- Oil tank of a lubrication pump. It also carries the whole unit on a machine panel.
- At least 1.4 litres between full and minimum, both readable from outside. Immersed parts take about 0.10 litre of that.
- Datum: top face, centre. A 170 × 80 mm lid with a 2 mm gasket is held by M4 screws at x −79, 10 and 79, y ±34.
- The pump under the lid reaches 131 mm down, and some parts 39 mm forward of centre. The lid may be swung and slid to get them in.
- Panel: two M6 screws into the back, 80 mm apart, 18 mm below the top. No oil may leak there.
- Full unit: 3.4 kg, centred about 55 mm from the panel.
- Limits: 230 mm wide, 125 deep, 185 down from the top. The unit may weigh 2 kg dry, of which other parts take 1.2.
- Mineral oil, −5 to 40 °C, indoors.
- 1,500 a year; a mould is affordable.

Oil level must show through the wall, and 0.8 kg is left for the tank. One in 1 mm steel would weigh about 0.9 kg and hide the oil. Translucent HDPE with a 4 mm wall weighs about 0.4 kg.

The inside, 192 × 100 mm, is wider than the 151 × 70 mm mouth. Blow moulding makes that in one piece, and the mouth is milled afterwards. Two ribs 89 mm apart mark the levels: 191 cm² × 89 mm = 1.70 litres, or 1.6 net.

Threads in HDPE would be weak, so rivet nuts take the screws. The lid's nuts are sunk 1 mm, flush under the gasket. Beside the middle pair, lugs of 7.5 mm radius back the nuts' 15 mm spread.

The panel nuts are closed and sealed, as their 9 mm holes end 0.5 mm above the full mark. They stand out 0.8 mm, level with the ribs, so both bear on the panel. Tipping about the low rib pulls on the pair with 33 N × 55 / 94 mm = 19 N.

The part in build123d (millimetres):

```python
"""Tank."""

from build123d import *

M4 = (4, 0.7)
M6 = (6, 1)
SCREWS = [(x, y) for x in (-79, 10, 79) for y in (-34, 34)]  # the offset middle pair lets the lid on one way only
TANK_L, TANK_H, TANK_R = 200, 140, 14
MARKS, MARK_H, MARK_W, MARK_GAP = (28, 117), 0.8, 2.2, 110  # low and full level; 1.7 litres lie between
DRAIN_D, DRAIN_H, DRAIN_R = 20, 14, 3
TANK_W, TANK_WALL, BACK_R = 108, 4, 8
MOUTH, LUG_R, LUG_FILLET = (151, 70, 14), 7.5, 7
LID_NUT, MOUNT_NUT = (M4, 6.2, 11, 1, 1, 15), (M6, 9, 16, 1.5, 1.5 - MARK_H, 12)
MOUNT_PITCH = 80
MOUNT_Z = -18
DOWN = (Align.CENTER, Align.CENTER, Align.MAX)


def radial(angle, r, z):
    """A place at that angle and distance r from the Z axis, its z pointing outward and its x down."""
    return Rot(Z=angle) * Pos(r, 0, z) * Rot(Y=90)


MOUNTS = [Pos(X=side * MOUNT_PITCH / 2) * radial(90, TANK_W / 2, MOUNT_Z) for side in (-1, 1)]


def tank_form(inset=0):
    """The tank's outside, or with an inset its inside; the top face is z = 0."""
    with BuildPart() as form:
        with Locations((0, 0, -inset)):
            Box(TANK_L - 2 * inset, TANK_W - 2 * inset, TANK_H - 2 * inset, align=DOWN)
        fillet(form.edges() - form.edges().group_by(Axis.Y)[-1], TANK_R - inset)
        fillet(form.edges().group_by(Axis.Y)[-1], BACK_R - inset)
        with Locations((0, 0, inset - TANK_H)):  # blind drain boss
            Cylinder(DRAIN_D / 2 - inset, DRAIN_H, align=DOWN)
        tip, foot = form.edges(Select.LAST).filter_by(GeomType.CIRCLE).sort_by(Axis.Z)
        fillet(foot, DRAIN_R + inset)
        fillet(tip, TANK_WALL + 1 - inset)
        if not inset:
            with BuildPart(mode=Mode.PRIVATE) as mark:
                with BuildSketch() as girth:
                    Rectangle(TANK_L + 2 * MARK_H, TANK_W + 2 * MARK_H)
                    fillet(girth.vertices().group_by(Axis.Y)[0], TANK_R + MARK_H)
                    fillet(girth.vertices().group_by(Axis.Y)[-1], BACK_R + MARK_H)
                extrude(amount=MARK_W / 2, both=True)
                fillet(mark.edges().filter_by(Plane.XY), 0.9 * MARK_H)
                Box(MARK_GAP, 2 * TANK_W, 2 * MARK_W, mode=Mode.SUBTRACT)
            with Locations([(0, 0, z - TANK_H) for z in MARKS]):
                add(mark.part)
    return form.part


def tank_mouth():
    """The opening under the lid, with a lug round each rivet nut of the middle pair"""
    with BuildSketch() as mouth:
        RectangleRounded(*MOUTH)
        with Locations([spot for spot in SCREWS if abs(spot[0]) < MOUTH[0] / 2]):
            Circle(LUG_R, mode=Mode.SUBTRACT)
        fillet([v for v in mouth.vertices() if abs(v.X) < MOUTH[0] / 4 and abs(v.Y) > MOUTH[1] / 2 - 0.01], LUG_FILLET)
    return mouth.sketch


with BuildPart() as tank:
    add(tank_form())
    add(tank_form(TANK_WALL), mode=Mode.SUBTRACT)
    extrude(tank_mouth(), -2 * TANK_WALL, mode=Mode.SUBTRACT)
    for spots, (_, hole, head, _, sink, _) in ((SCREWS, LID_NUT), (MOUNTS, MOUNT_NUT)):
        with Locations(spots):
            CounterBoreHole(hole / 2, head / 2, sink, 2 * TANK_WALL)

result = tank.part
```
